A delivery robot's drive wheel sits on a fixed axle that must be held on a swinging steel arm. This part holds it there, takes a spring's push and ends the arm's swing both ways.

Datum: x along the axle, outward; y to the rear; z = 0 on the arm's top face.

- Arm: 6 mm S355, x -28 to +20, front edge y = -24; it may be drilled.
- Axle: 16 mm round with two flats 13 mm apart, the lower one on z = 0, from x = -24 to +20. Torque 15 N m peak.
- Arm's pivot: y = 155, z = 18; swing 6 degrees each way.
- Spring seat on a fixed post at x = 0, y = -46: 16 mm stem, with a 32 mm flange resting on this part at z = 30.5. The spring's push is 63 N in that place, 95 N at most. At 6 degrees up the seat meets a stop above it, and this part ends the upward swing through it: 320 N with half the laden robot of 85 kg on the wheel.
- Rubber washer round the post, 32 mm across, top at z = 1: the stop for the downward swing.
- Base plate: top at z = -2, open behind y = -30.
- Room: x -34 to +24.
- Indoors; 400 a year.

The part is a clamp with a forked nose, milled from 40 x 30 mm 6061 flat bar, so only the length is sawn. All cuts come from below in one set-up.

The axle's groove is 16.1 mm wide and 12.5 mm deep. On a 13 mm axle this leaves 0.5 mm between part and arm, so the screws press on the flats before the part can touch the arm. Four M5 threads stand 12 mm to each side of the axle, as close as the groove allows with 1.4 mm of wall; further out they would bend the arm more. Two dowel holes between them fix its place.

The nose reaches to y = -50 and carries the flange on both sides of an 18 mm slot, which clears the 16 mm stem by 1 mm a side. It is 8 mm thick. Its underside lies 22.5 mm above the arm, so that its tip meets the washer just at 6 degrees: 205 x sin 6° = 21.4 mm of drop. At the upper stop 320 N on the tip, 28 mm from the root, bend the nose with 320 x 28 / (40 x 8² / 6) = 21 MPa; 6061-T6 yields at 240 MPa, which leaves ample room for jolts.

The model, in FreeCAD:

```python
"""Wheel carrier. Clamps the axle's flats to the rocker; its forked nose takes the spring and ends the rocker's travel.

The rocker is the steel arm. The model's z = 0 is the part's underside, 0.5 above the arm's top face; names ending in _Z or _TOP are heights above the floor.
"""

import math
import FreeCAD as App
import Part
from FreeCAD import Vector

PITCH = {3: 0.5, 4: 0.7, 5: 0.8, 6: 1, 10: 1.5}
SKIRT_Z = 70
PLATE_T = 4
PLATE_TOP = SKIRT_Z + PLATE_T
AXLE_D = 16
AXLE_FLATS = 13
ROCK = 6  # degrees each way; the foot and the crest of a 10 degree ramp take 5.3
CARRIER_W = 40
CARRIER_L = 44
CARRIER_H = 30
ROCKER_T = 6
ROCKER_TOP = SKIRT_Z + ROCKER_T  # the axle's lower flat lies on it
PIVOT_Y, PIVOT_Z = 155, ROCKER_TOP + 18  # far back, against rearing; high, so that braking presses the drive wheel down
CLAMP_GAP = 0.5
CARRIER_Z = ROCKER_TOP + CLAMP_GAP
AXLE_GROOVE, AXLE_SINK = AXLE_D + 0.1, AXLE_FLATS - CLAMP_GAP
CARRIER_SCREWS = (24, 24)
CLAMP_SCREW, CLAMP_THREAD = 5, 12  # the carrier's screws draw the rocker over the axle, so they are small and stand close beside it
DOWEL_HOLE = 4.1
DOWEL_DEPTH = 10
STOP_T = 3
NOSE_Y, FORK_GAP, FORK_Y = -50, 18, -44  # the carrier's nose straddles the spring seat
NOSE_SWING = (PIVOT_Y - NOSE_Y) * math.sin(math.radians(ROCK))
CARRIER_STEP = round(PIVOT_Z + (PLATE_TOP + STOP_T + NOSE_SWING - PIVOT_Z) / math.cos(math.radians(ROCK)) - CARRIER_Z, 1)
DOWN = Vector(0, 0, -1)


def rocker_seat(screws, d, depth):
    """What the drills take out of a block that is fixed to the rocker: four threads and two dowel holes, down from z = 0."""
    drills = []
    for y in (-screws[1] / 2, screws[1] / 2):
        for x in (-screws[0] / 2, screws[0] / 2):
            p = Vector(x, y, 0)
            drills.append(Part.makeCone(d / 2 + 0.3, d / 2, 0.3, p, DOWN))
            drills.append(Part.makeCylinder(d / 2, depth, p, DOWN))
            drills.append(Part.makeCylinder((d - PITCH[d]) / 2, depth + 4, p, DOWN))
        p = Vector(0, y, 0)
        drills.append(Part.makeCone(DOWEL_HOLE / 2 + 0.3, DOWEL_HOLE / 2, 0.3, p, DOWN))
        drills.append(Part.makeCylinder(DOWEL_HOLE / 2, DOWEL_DEPTH, p, DOWN))
        drills.append(Part.makeCone(DOWEL_HOLE / 2, 0, DOWEL_HOLE / 2 / math.tan(math.radians(70)),
                                    Vector(0, y, -DOWEL_DEPTH), DOWN))  # point of the drill
    return drills[0].multiFuse(drills[1:]).removeSplitter()


part = Part.makeBox(CARRIER_W, CARRIER_L, CARRIER_H, Vector(-CARRIER_W / 2, -CARRIER_L / 2, 0))

w, r = CARRIER_W / 2, FORK_GAP / 2
outline = Part.makePolygon([Vector(x, y, CARRIER_STEP) for x, y in (
    (-r, FORK_Y), (-r, NOSE_Y), (-w, NOSE_Y), (-w, 0),
    (w, 0), (w, NOSE_Y), (r, NOSE_Y), (r, FORK_Y))])
fork = Part.Arc(Vector(r, FORK_Y, CARRIER_STEP),
                Vector(0, FORK_Y + r, CARRIER_STEP),
                Vector(-r, FORK_Y, CARRIER_STEP)).toShape()
nose = Part.Face(Part.Wire(outline.Edges + [fork])).extrude(Vector(0, 0, CARRIER_H - CARRIER_STEP))
part = part.fuse(nose).removeSplitter()

part = part.cut(Part.makeBox(CARRIER_W, AXLE_GROOVE, AXLE_SINK, Vector(-CARRIER_W / 2, -AXLE_GROOVE / 2, 0)))
groove_edges = [e for e in part.Edges
                if abs(e.CenterOfMass.z) < 1e-4
                and abs(abs(e.CenterOfMass.y) - AXLE_GROOVE / 2) < 1e-4]
part = part.makeChamfer(0.5, groove_edges)

seat = rocker_seat(CARRIER_SCREWS, CLAMP_SCREW, CLAMP_THREAD)
part = part.cut(seat.rotated(Vector(0, 0, 0), Vector(1, 0, 0), 180))

result = part
Part.show(result)
```
